- Links two equal gears that stand too far apart to mesh, in the cheek of a robot's wrist.
- Datum: the floor of the gear room, on the idler's own axis.
- Neighbours: one gear above and one below, each 54 mm away, 27 teeth, module 2, teeth from 2 to 16 mm, cut 0.04 mm thin.
- It runs on a fixed pin through a bearing of 12 × 28 × 8 mm, which sits from 5 to 13 mm between the pin's shoulder and a circlip 16 mm across. The circlip goes on last, from outside.
- The centres can't be adjusted. Tolerances and growth in hardening may close them by 0.20 mm.
- Each gear pushes with 278 N at peak, and both pushes add up on the pin. Direction reverses; speed 2,500 rpm.
- Greased for service; 400 a year.

Fixed centres are the problem to solve. The idler is in both meshes, so thinning its teeth alone gives play to both. They are cut 0.16 mm thin; with the neighbours' 0.04 that makes 0.20 mm, and the centres may close by 0.20 / (2 × tan 20°) = 0.27 mm before the teeth bind. The 0.20 mm expected fits.

It has 27 teeth of module 2, 14 mm wide, to match its neighbours. They are hobbed in 16MnCr5 and case-hardened, because they load both flanks at speed.

No torque leaves through the middle, so there is no keyway, only a ground seat of 27.99 mm that grips the bearing's outer ring. It is open toward the floor, and the bearing is pressed in from there against a shoulder. The shoulder's 25 mm bore lets the circlip through. The rim is still 10.5 mm thick under the teeth.

The part in CadQuery (millimetres):

```python
"""Idler. z runs outward from the wrist's middle, so the gear room's floor lies at z = 68."""

import math
import cadquery as cq

RING_FIT = 0.01  # a small bearing's ground seat, m5 or N6
BALL_BEARINGS = {"6001": (12, 28, 8)}  # all sealed
TRAIN_FLOOR = -68
TRAIN_MODULE, TRAIN_TEETH, TRAIN_W = 2, 27, 14


def polar(r, angle):
    return r * math.cos(math.radians(angle)), r * math.sin(math.radians(angle))


TRAIN_X = 2 - TRAIN_FLOOR  # front faces of the train's teeth, from the wrist's middle
IDLER_BEARING = TRAIN_X + 3
IDLER_BACKLASH = 0.08  # of the module, off each tooth; the idler is cut thinner: the train's centres are fixed, and its wheels grow in the quench


def half_tooth(module, teeth, r, backlash):
    """Half a tooth's angle at the radius r, in radians."""
    angle, base = math.radians(20), module * teeth / 2 * math.cos(math.radians(20))
    roll = math.acos(min(base / r, 1))
    return (math.pi / 2 - backlash) / teeth + math.tan(angle) - angle - math.tan(roll) + roll


def cut_teeth(wheel, m, count, start, end, backlash):
    root, foot, tip = (m * (count / 2 + k) for k in (-1.25, -0.95, 1))
    flank = [(r, math.degrees(math.pi / count - half_tooth(m, count, r, backlash))) for r in (foot, foot + 0.85 * m, tip + 0.2)]
    floor = (root, flank[0][1] - math.degrees(0.21 * m / root))

    def at(spot, s):
        return polar(spot[0], 180 / count + s * spot[1])

    gap = (
        cq.Workplane("XY", origin=(0, 0, start))
        .moveTo(*at(flank[0], -1))
        .threePointArc(at(flank[1], -1), at(flank[2], -1))
        .lineTo(*at((tip + 1, 0), 1))
        .lineTo(*at(flank[2], 1))
        .threePointArc(at(flank[1], 1), at(flank[0], 1))
        .lineTo(*at(floor, 1))
        .lineTo(*at(floor, -1))
        .close()
        .extrude(end - start)
    )
    gaps = [gap.rotate((0, 0, 0), (0, 0, 1), 360 * k / count).val() for k in range(count)]
    return wheel.cut(cq.Compound.makeCompound(gaps))


z0, z1 = TRAIN_X, TRAIN_X + TRAIN_W
shoulder = IDLER_BEARING + 8
tip = TRAIN_MODULE * (TRAIN_TEETH + 2) / 2
seat = (BALL_BEARINGS["6001"][1] - RING_FIT) / 2
bore = 25 / 2
chamfer = 0.4

# A turned section of (r, z); outer corners get a chamfer.
blank = (
    cq.Workplane("XZ")
    .polyline([
        (seat + chamfer, z0),
        (tip - chamfer, z0),
        (tip, z0 + chamfer),
        (tip, z1 - chamfer),
        (tip - chamfer, z1),
        (bore + chamfer, z1),
        (bore, z1 - chamfer),
        (bore, shoulder + chamfer),
        (bore + chamfer, shoulder),
        (seat, shoulder),
        (seat, z0 + chamfer),
    ])
    .close()
    .revolve(360, (0, 0), (0, 1))
)

result = cut_teeth(blank, TRAIN_MODULE, TRAIN_TEETH, z0, z1, IDLER_BACKLASH)
```
